Design the iron that carries the winding and the field of a two-pole, three-phase motor of 3.7 kW at 60 Hz. It is shrunk into an aluminium housing with a 170.0 mm bore and must stay gripped up to 120 °C, and a rotor 91 mm in diameter and 100 mm long turns inside it at about 3,500 rpm. The coils are drawn in through the bore as loose wires of about 1 mm, and 3,000 motors are built a year.

The field alternates at 60 Hz, so the core is a stack of stamped 0.5 mm sheets, 100 mm long to match the rotor. The bore is 92 mm, which leaves an air gap of 0.5 mm.

I use 24 slots: two poles and three phases then get four slots each, which spreads the winding well. The slot sides follow the teeth, so each tooth keeps 5.7 mm along its length. Behind the slots stand 20 mm of yoke. A two-pole field sends half its flux each way round, and with these widths yoke and teeth are loaded within about 10 percent of each other.

The slot mouths are 2.6 mm wide, enough for the wires to pass. The outside is 170.2 mm, 0.2 mm over the housing's bore. Aluminium outgrows steel by 0.0017 mm per degree here, so the grip holds to about 140 °C.

CAD program (CadQuery, mm):

```python
"""Stator core."""

import math
import cadquery as cq

CORE_R = 85
CORE_BORE_R = 46
CORE_L = 100
SHRINK = 0.2
SLOTS, SLOT_R, SLOT_AT, SLOT_SIDE, SLOT_MOUTH = 24, 5, 60, 11.5, 2.6


def polar(r, angle):
    return r * math.cos(math.radians(angle)), r * math.sin(math.radians(angle))


def stator_slot(inset, side=SLOT_SIDE):
    """A round-bottomed slot between parallel teeth, on the +x side."""
    half, r = 180 / SLOTS, SLOT_R - inset
    (bx, by), (dx, dy) = polar(r, 90 + half), polar(side, 180 + half)
    return (
        cq.Workplane("XY")
        .moveTo(SLOT_AT + bx, by)
        .threePointArc((SLOT_AT + r, 0), (SLOT_AT + bx, -by))
        .lineTo(SLOT_AT + bx + dx, -by - dy)
        .lineTo(SLOT_AT + bx + dx, by + dy)
        .close()
        .extrude(CORE_L)
    )


stock = 0.0

slot = stator_slot(0).val()
slots = (
    cq.Workplane("XY")
    .polarArray(0, 0, 360, SLOTS)
    .eachpoint(lambda loc: slot.moved(loc))
)
mouths = (
    cq.Workplane("XY")
    .polarArray(CORE_BORE_R + 1, 0, 360, SLOTS)
    .rect(4, SLOT_MOUTH)
    .extrude(CORE_L)
)

core = (
    cq.Workplane("XY")
    .circle(CORE_R + SHRINK / 2 + stock)
    .circle(CORE_BORE_R)
    .extrude(CORE_L)
    .cut(slots)
    .cut(mouths)
)

result = core
```
